Two rubber hydraulic hoses, 13 mm outside, run side by side along a rake's hitch and must be held to a flat 6 mm steel plate, so that the rake's movement doesn't drag on the couplers. The plate has one 6.6 mm hole as datum. The hoses pass on either side of it, with their centres 12 to 13 mm away. They mustn't slip or chafe, and nobody should be able to crush them by overtightening. The plate is out in the rain and gets knocked by stones. Only hose pull acts on the part. We fit one per rake, 300 a year.

One M6 bolt between the hoses can hold both, so I make a small bridge: a 3 mm S235 strip, 20 mm wide, laser-cut, with both ends bent down.

The bridge is 46 mm long outside, which leaves 40 mm between its legs for two 13 mm hoses and the bolt. The legs make it 15 mm high, so the space under it is 12 mm. Each hose is squeezed by 1 mm, and then the legs stand on the plate. That sets the grip, but the strip alone would keep it only with a snug bolt: 0.5 kN at the middle of the 40 mm span gives 5 N·m, over 20 mm³ beside the hole, or 250 MPa, and bows it. An 8.8 bolt at the usual 10 N·m pulls with about 8 kN, some 16 times as much, and would crush the hoses. So a spacer tube stands round the bolt under the strip, 12 mm long, 10 mm outside and 6.6 mm in the bore, and carries that pull straight to the plate.

The tube's section is 44 mm², so 8 kN presses it with 180 MPa. A harder pull on the spanner can reach about 13 kN, where the bolt itself yields; that makes 290 MPa, so the tube is cut from S355 bar and drilled. It leaves 15 mm for each hose, which is about 14 mm wide when squeezed. Two small tacks hold it to the strip, so nobody can leave it out. They sit on the sides that face along the hoses, clear of the rubber, and are made before the part is tumbled. The bolt takes a lock nut under the plate; both are bought, and the model leaves them out.

The inside bend radius is 3 mm, and the 6.6 mm hole is in the middle, well clear of both bends. Rubber lies against the edges, so the part is tumbled to take off the burrs before it is painted.

The part in CadQuery (millimetres):

```python
"""Hose clamp. The origin is on top of the bridge, on the hole's axis; the plate's face is at z = -15."""

import cadquery as cq

M6_HOLE = 6.6
CLAMP_L, CLAMP_W, CLAMP_H, CLAMP_T, CLAMP_BEND = 46, 20, 15, 3, 3
SPACER_D = 10  # S355, tacked under the strip; it carries the bolt's pull to the plate


def rounded_block(length, height, radius):
    """A block standing on the clamp's open side, its two short top edges rounded."""
    return (
        cq.Workplane("XY", origin=(0, 0, -CLAMP_H))
        .box(CLAMP_W, length, height, centered=(True, True, False))
        .edges("|X and >Z")
        .fillet(radius)
    )


outside = rounded_block(CLAMP_L, CLAMP_H, CLAMP_BEND + CLAMP_T)
inside = rounded_block(CLAMP_L - 2 * CLAMP_T, CLAMP_H - CLAMP_T, CLAMP_BEND)
spacer = (
    cq.Workplane("XY", origin=(0, 0, -CLAMP_H))
    .circle(SPACER_D / 2)
    .extrude(CLAMP_H - CLAMP_T)
)

clamp = (
    outside.cut(inside)
    .union(spacer)  # the hole then goes through both
    .faces(">Z")
    .workplane(origin=(0, 0, 0))
    .hole(M6_HOLE)
)

result = clamp
```
